- The moving member of a telescopic camera mast on a firefighting robot; travel 620 mm.
- Heights are from the floor of the piston's socket, mast down. Angles are from the guide's key.
- Piston: socket 60.3 bore, 40 deep; three radial M6 set screws at height 20, at 30°, 150° and 270°.
- Fixed guide: 60.3 bore, heights 660 to 724. Its key is 8 wide, at 684 to 712, with its inner face 27.7 from the axis. The guide goes on from above, after the piston is in.
- Head's neck: 60.3 bore, heights 741 to 766, with a 30 bore above; three M6 set screws at 754, same angles as the piston's.
- A 16 mm screw runs up the middle.
- Air trapped above the piston must escape through the mast's inside.
- Load: a 4 kg head about 730 mm above the guide, robot on a 60% slope.
- Wet, gritty surroundings; 100 a year.

The neighbours set a sliding diameter just under 60.3, and drawn 60 × 50 tube in 6063-T6 gives it without turning. It is sawn to 766 mm.

Bending is slight. The head's 20 N at 0.73 m, with the tube's own weight, makes less than 2 N/mm². The 5 mm wall is there for the details: the 2.5 mm deep keyway leaves 2.5 mm under it, and the M6 threads for the piston's screws get five turns.

The milled keyway is 8.2 wide. It runs out at the top so that the guide can slide on with its key in place. It stops at height 45, just above the piston, and the key still lies 19 mm from that end with the mast fully up.

Three plain 6.2 mm holes take the points of the neck's screws. A 5 mm hole at height 46 lets the trapped air into the bore. Hard anodising, 25 µm, resists grit in the guide.

CAD program (CadQuery, mm):

```python
"""Inner tube, mast down. Height 0, the floor of the piston's socket, is at z = 370; the guide's key lies on +x."""

import cadquery as cq

MAST_STROKE = 620
INNER_D = 60
INNER_BORE = 50
OUTER_TOP = 1090
HEAD_Z = 1150
GUIDE_L = 60
KEYWAY_W = 8.2
KEYWAY_DEPTH = 2.5
PISTON_TOP = OUTER_TOP - GUIDE_L - MAST_STROKE


def keyseat(center, width, length, depth):
    return (
        cq.Workplane("XY", origin=center)
        .box(2 * depth, width, length)
        .edges("|X")
        .fillet(width / 2 - 0.01)
    )


INNER_FOOT, INNER_TOP = PISTON_TOP - 40, HEAD_Z - 14
NECK_PINS = (30, 150, 270)
PISTON_PINS = (30, 150, 270)
NECK_PIN_Z = INNER_TOP - 12
PISTON_PIN_Z = INNER_FOOT + 20


def radial(d, angle, z):
    """A drill of diameter d from the tube's axis out through one wall."""
    return (
        cq.Workplane("YZ", origin=(0, 0, z))
        .circle(d / 2)
        .extrude(INNER_D / 2 + 5)
        .rotate((0, 0, 0), (0, 0, 1), angle)
    )


tube = (
    cq.Workplane("XY", origin=(0, 0, INNER_FOOT))
    .circle(INNER_D / 2)
    .circle(INNER_BORE / 2)
    .extrude(INNER_TOP - INNER_FOOT)
)
tube = tube.cut(
    keyseat((INNER_D / 2, 0, (INNER_FOOT + INNER_TOP + 55) / 2), KEYWAY_W, INNER_TOP - INNER_FOOT - 35, KEYWAY_DEPTH)
)
for angle in NECK_PINS:
    tube = tube.cut(radial(6.2, angle, NECK_PIN_Z))
for angle in PISTON_PINS:
    tube = tube.cut(radial(6, angle, PISTON_PIN_Z))
tube = tube.cut(radial(5, 180, PISTON_TOP + 6))  # the mast breathes through this hole and the vent in the head's floor

result = tube
```
